This piece hangs a palletizing gripper under a robot's flange plate and comes off with it. Seen from the plate's underside centre, the plate offers a 24.96 mm spigot 8 mm long, a 10 mm dowel at 62.5 mm radius on the long axis, which runs along the rails, four M10 threads on a 200 mm circle 40° either side of the long axis, and six protruding M10 screw heads, 16 mm wide and 10 mm high, evenly spaced on a 125 mm circle from 30° beside the dowel. Two slotted rails of 40 × 80 mm run 230 mm apart, undersides 150 mm below the plate, with slots 20 mm above and below their middles. An air tube of 10 mm and a 7 mm lead must enter between them from one side. Gripper and bag weigh about 100 kg, centred some 300 mm down, and are swung at up to 14 m/s²; 300 a year.

A channel joins a flat plate to two upright rail faces in one piece, without welds that would soften the aluminium. It is laser-cut from 10 mm 5052-H32, which takes the 15 mm inside bends, and measures 260 × 230 × 150 mm.

Swinging gives 100 × 14 = 1,400 N at 300 mm, a couple of about 1.8 kN on each leg; with weight, 2.3 to 2.6 kN acts 46 mm outside the screws. That is 120 N·m on a section modulus of 3,650 mm³ through the holes, or 33 MPa.

A reamed 25 mm hole centres the channel. The dowel gets a slot pointing at the axis, 10.04 mm wide, so it only sets the angle and doesn't fight the spigot. Six 19 mm holes swallow the screw heads, and four of 11 mm take the fixing screws. Eight 9 mm holes in the legs meet the rail slots. A 44 × 20 mm window, cut through both legs, passes the lines.

The part in OpenSCAD (millimetres):

```openscad
// Adapter.

$fn = 96;
eps = 0.01;

REAM_LEAD = 0.5;  // lead-in chamfer of every reamed hole
SLIP = 0.04;
CLEAR_8 = 9;
CLEAR_10 = 11;
HEAD_10 = 16;
TOOL_CIRCLE = 125;
PLATE_SPIGOT = [25, 8];
PLATE_CIRCLE = 200;
DOWEL_SLOT = [10 + SLIP, 2];  // width and straight length; it points at the axis, so the pilots centre flange plate and adapter, and the dowel only clocks them
ADAPTER = [260, 230, 150];
ADAPTER_THICK = 10;
ADAPTER_BEND = 15;
PROFILE = [40, 80];
PROFILE_Z = PROFILE[1] / 2 - ADAPTER[2];
ADAPTER_WINDOW = [44, 20, 8];
ADAPTER_WINDOW_Z = -55;

long = ADAPTER[0];
wide = ADAPTER[1];
high = ADAPTER[2];
t = ADAPTER_THICK;

// An upright outline with rounded top corners.
module arch(width, bottom, top, r) {
    hull() {
        for (side = [-1, 1])
            translate([side * (width / 2 - r), top - r]) circle(r);
        translate([-width / 2, bottom]) square([width, 1]);
    }
}

module channel() {
    rotate([90, 0, 90])
        linear_extrude(long, center = true)
            difference() {
                arch(wide, -high, 0, ADAPTER_BEND + t);
                arch(wide - 2 * t, -high - eps, -t, ADAPTER_BEND);
            }
}

// A hole down through the top plate.
module hole(d) {
    translate([0, 0, -t - eps]) cylinder(d = d, h = t + 2 * eps);
}

// A reamed hole or slot with its lead-in; run is the straight length along X.
module ream(d, run = 0) {
    hull()
        for (side = [-1, 1])
            translate([side * run / 2, 0, 0]) hole(d);
    hull()
        for (side = [-1, 1])
            translate([side * run / 2, 0, -REAM_LEAD])
                cylinder(r1 = d / 2, r2 = d / 2 + REAM_LEAD + eps, h = REAM_LEAD + eps);
}

// The window through both side walls.
module window() {
    r = ADAPTER_WINDOW[2];
    translate([0, 0, ADAPTER_WINDOW_Z])
        rotate([90, 0, 0])
            linear_extrude(2 * wide, center = true)
                offset(r)
                    square([ADAPTER_WINDOW[0] - 2 * r, ADAPTER_WINDOW[1] - 2 * r], center = true);
}

difference() {
    channel();
    window();

    translate([TOOL_CIRCLE / 2, 0, 0]) ream(DOWEL_SLOT[0], DOWEL_SLOT[1]);

    // these pass the heads of the flange plate's screws
    for (a = [30 : 60 : 330])
        rotate([0, 0, a]) translate([TOOL_CIRCLE / 2, 0, 0]) hole(HEAD_10 + 3);

    for (a = [40, 140, 220, 320])
        rotate([0, 0, a]) translate([PLATE_CIRCLE / 2, 0, 0]) hole(CLEAR_10);

    // profile screws, through both side walls
    for (x = [-100, 100], z = [-20, 20])
        translate([x, 0, PROFILE_Z + z])
            rotate([90, 0, 0])
                cylinder(d = CLEAR_8, h = wide + 2 * eps, center = true);

    ream(PLATE_SPIGOT[0]);
}
```
